A mobile robot shows its state by a band of light across each end. This lens covers the LED tape in a recess of the end panel.

- Recess: 452 mm long, with its lower edge at the ends as datum; 19 mm high there (its draft widens it by 0.6 above and below toward the middle), of which the lens should fill about the lower 13.5. The floor is 4.5 mm behind the panel's face.
- The floor leans in by 2.5°. It is bowed at R848 in the middle and at R386 about the robot's axis beyond 154 mm from the middle, with a smooth blend.
- LED tape: on the floor, 428 mm long straight across and 446 along the bow, 1.2 thick, from 3 to 10.8 mm above the datum. Its lead leaves through a 5 mm hole in the floor behind its middle.
- The tape should not show when it is off.
- Knocks from trolleys and feet; indoor cleaning.
- Two per robot, 2,400 a year.

Knocks rule out brittle clear plastics, so the lens is polycarbonate, smoked to hide the tape when it is dark. It is moulded to the floor's bow and lean, so it lies in the recess without being forced.

The lens is 451 mm long and 13.2 high, which leaves 0.5 mm at each end, and below it 0.3 at the ends and 0.9 in the middle. It is 3.3 mm thick. Its face therefore lies 1.2 mm behind the panel's, and a flat object hits the panel first.

A pocket in the back, 440 × 8.8 mm and 1.5 deep, takes the tape with 0.3 mm to spare and leaves a 1.8 mm front wall. Round the pocket runs a land, 2.2 mm wide above and below and 5.6 at the ends, for bonding to the recess floor. The last 5.2 mm at each end are cut back as a facet of 14°.

Without draft the lens's edges and the pocket's walls would drag in the mould. They have 1.25°, the edges narrowing toward the front and the pocket toward its bottom. At the ends, where the bow turns 36° away from the mould's opening, that still leaves the long edges 1°. The draft follows the bow, so it takes less than 0.1 mm from any edge. A flat one, starting from the ends, would take 1.3 mm from the lens above and below in the middle, and leave the pocket too low for the tape.

CAD program (build123d, mm):

```python
"""Light strip, where it stands on the robot: z is the height above the ground, the recess's datum is at z = 130, and the lens faces -y.

The shell is the robot's cover; the end panel's face lies 0.5 mm inside the shell's.
"""

import functools
import math
from build123d import *

SIDES = (1, -1)
SHELL_TOP = 195
SHELL_PLAN = dict(side=251, end=370, bow=850, spin=388, bow_blend=120, side_blend=45)
SHELL_LEAN = 2.5
PANEL_FACE = -0.5
STRIP_X = 226
STRIP_BOTTOM = 130
STRIP_TOP = 143.5
STRIP_FLOOR = -5
STRIP_BEVEL, STRIP_BEVEL_ANGLE = 5, 14  # the facet at each end of the light strip
STRIP_DRAFT = 1.25  # square to the bow; at the ends it leaves 1 degree along the mould's opening


def tan(degrees):
    return math.tan(math.radians(degrees))


@functools.cache
def half_plan(side, end, bow, spin, bow_blend, side_blend, offset=0):
    """The front half of the body's outline, run on past the middle."""
    with BuildSketch() as plan:
        with Locations((0, 100)):
            Rectangle(2 * (side + offset), 2 * end, align=(Align.CENTER, Align.MAX))
        Circle(spin + offset, mode=Mode.INTERSECT)
        with Locations((0, bow - end)):
            Circle(bow + offset, mode=Mode.INTERSECT)
        fillet(plan.vertices().group_by(Axis.Y, tol_digits=2)[0], bow_blend + offset)
        fillet(plan.vertices().group_by(Axis.Y, tol_digits=2)[-2], side_blend + offset)
    return plan.sketch


def lean_at(z):
    return (SHELL_TOP - z) * tan(SHELL_LEAN)


def skin(*levels):
    """All that lies within the shell's leaning face, moved outward at each height by an offset of its own."""
    with BuildPart() as body:
        loft([Plane.XY.offset(z) * half_plan(**SHELL_PLAN, offset=offset + lean_at(z)) for z, offset in levels], ruled=True)
    return body.part


def on_panel(x, z, sink=0):
    """The place at x and z on an end panel's face, its z axis pointing outward."""
    grow = PANEL_FACE + lean_at(z)
    arcs = [(SHELL_PLAN["bow"] + grow, SHELL_PLAN["bow"] - SHELL_PLAN["end"]), (SHELL_PLAN["spin"] + grow, 0)]
    y, radius, centre = max((c - math.sqrt(r * r - x * x), r, c) for r, c in arcs)
    way = Vector(x / radius, (y - centre) / radius, tan(SHELL_LEAN)).normalized()
    return Location(Plane(Vector(x, y, z) - way * sink, x_dir=Vector(0, 0, 1).cross(way), z_dir=way))


def drawn_band(x, z0, z1, outer):
    """All behind outer in a strip with its edges at x, z0 and z1 on the recess's floor. It narrows outward by the draft, which follows the bow."""
    depth, slope = outer - STRIP_FLOOR, tan(STRIP_DRAFT)
    with BuildPart() as band:
        add(skin((z0 - 5 * slope, STRIP_FLOOR - 5), (z0 + depth * slope, outer), (z1 - depth * slope, outer), (z1 + 5 * slope, STRIP_FLOOR - 5)))
        with BuildSketch(Plane.XY.offset(z0 - 5)):
            with Locations((0, -400)):  # the width is that of the wide side, 32 behind the lens's ends
                Trapezoid(2 * (x + 32 * slope), 120, 90 + STRIP_DRAFT, align=(Align.CENTER, Align.MIN))
        extrude(amount=z1 - z0 + 10, mode=Mode.INTERSECT)
    return band.part


@functools.cache
def make_light_strip():
    with BuildPart() as lens:
        add(drawn_band(STRIP_X - 0.5, STRIP_BOTTOM + 0.3, STRIP_TOP, STRIP_FLOOR + 3.3))
        add(skin((STRIP_BOTTOM - 5, STRIP_FLOOR), (STRIP_TOP + 5, STRIP_FLOOR)), mode=Mode.SUBTRACT)
        fillet([e for e in lens.edges() if 2 < e.length < 9], 1.6)  # the four corners, from back to front
        add(drawn_band(STRIP_X - 6, STRIP_BOTTOM + 2.5, STRIP_TOP - 2.2, STRIP_FLOOR + 1.5), mode=Mode.SUBTRACT)  # room for the lamp
        for side in SIDES:
            crease = on_panel(side * (STRIP_X - STRIP_BEVEL), (STRIP_BOTTOM + STRIP_TOP) / 2, PANEL_FACE - STRIP_FLOOR - 3.3)
            split(bisect_by=Plane(crease * Rot(0, side * STRIP_BEVEL_ANGLE, 0)), keep=Keep.BOTTOM)
    return lens.part


result = make_light_strip()
```
